On the left of a tilting cassette cradle stands a tall post that carries a hood. It needs a bracket to hold it square to the cradle. Measure x outward from the mid-plane, y forward from the tilt axis and z up from the tray.

The post's flat side is at x 115.5. It has M5 threads, 12 deep, at y 100 and z 27.5, 108.5 and 189.5, and a lip closes the space in front of y 122. The post is 209 high. The tray is flat and ends at x 135.5. Beneath it the cradle has M4 threads at x 126.5, y 22, 66.5 and 111; their washers are 9 mm across. The screws in all these threads are vented.

A hand on the hood can bring 30 N m about x, tipping the post forward. Everything is in vacuum at 15 to 60 °C, and no gas may be trapped. One per unit, 150 a year.

The bracket ties a vertical face to a horizontal one, so it is an L in section. I mill it from 6061-T6 plate, which has no weld to distort or to trap gas. It touches no cassette, so it stays bare.

The upright is 6 thick and 37 wide, from y 85 to 122, and as high as the post. Its three 5.5 holes meet the post's threads over a span of 162.

The foot is 7.5 thick and runs from y -2 to 122. Its length is what resists tipping: if the rear screw alone held the post down about the foot's front edge, 100 away, it would carry 30 / 0.1 = 300 N, little for an M4.

The foot ends flush with the tray at x 135.5. At x 126.5 the front washer, 9 across, clears the upright by 0.5. Where the upright's rear edge rises from the foot, the corner has a 6.5 radius, which suits a 12 mm cutter; beside the washer the corner is sharp, cut by the mill's end.

The part in CadQuery (millimetres):

```python
"""Left bracket."""

import cadquery as cq

CLAMP_D = 9.525
CLEAR = {3: 3.4, 4: 4.5, 5: 5.5, 6: 6.6, CLAMP_D: 10.3}
CORNER_R = {6: 3.5, 8: 4.5, 12: 6.5, 16: 8.5, 20: 10.5}  # inside corners, by the diameter of their cutter
CRADLE_TOP = 133
TRAY_T = 1.5
TRAY_X = 135.5
TRAY_TOP = CRADLE_TOP + TRAY_T
HEADROOM = 3.5
POST_TOP = 340 + HEADROOM
BRACKET_X, BRACKET_Y = (115.5, 121.5), (85, 122)
BRACKET_SCREW_Y, BRACKET_SCREW_Z = 100, (162, 243, 324)
FOOT_X, FOOT_REAR, FOOT_T, FOOT_SCREWS = TRAY_X, -2, 7.5, [(126.5, y) for y in (22, 66.5, 111)]
POST_H = POST_TOP - TRAY_TOP


def make_right_bracket():
    """Upright and foot that hold a post square on the cradle. z = 0 on the tray."""
    upright = (
        cq.Workplane("YZ", origin=(BRACKET_X[0], 0, 0))
        .polyline([
            (FOOT_REAR, 0),
            (BRACKET_Y[1], 0),
            (BRACKET_Y[1], POST_H),
            (BRACKET_Y[0], POST_H),
            (BRACKET_Y[0], FOOT_T),
            (FOOT_REAR, FOOT_T),
        ])
        .close()
        .extrude(BRACKET_X[1] - BRACKET_X[0])
        .edges("|X")
        .edges(cq.selectors.NearestToPointSelector((sum(BRACKET_X) / 2, BRACKET_Y[0], FOOT_T)))
        .fillet(CORNER_R[12])
    )
    foot = cq.Workplane("XY", origin=(BRACKET_X[0], FOOT_REAR, 0)).box(
        FOOT_X - BRACKET_X[0], BRACKET_Y[1] - FOOT_REAR, FOOT_T, centered=False
    )
    return (
        upright.union(foot)
        .copyWorkplane(cq.Workplane("XY", origin=(0, 0, FOOT_T)))
        .pushPoints(FOOT_SCREWS)
        .hole(CLEAR[4])
        .copyWorkplane(cq.Workplane("YZ", origin=(BRACKET_X[1], 0, 0)))
        .pushPoints([(BRACKET_SCREW_Y, z - TRAY_TOP) for z in BRACKET_SCREW_Z])
        .hole(CLEAR[5])
    )


result = make_right_bracket().mirror("YZ")
```
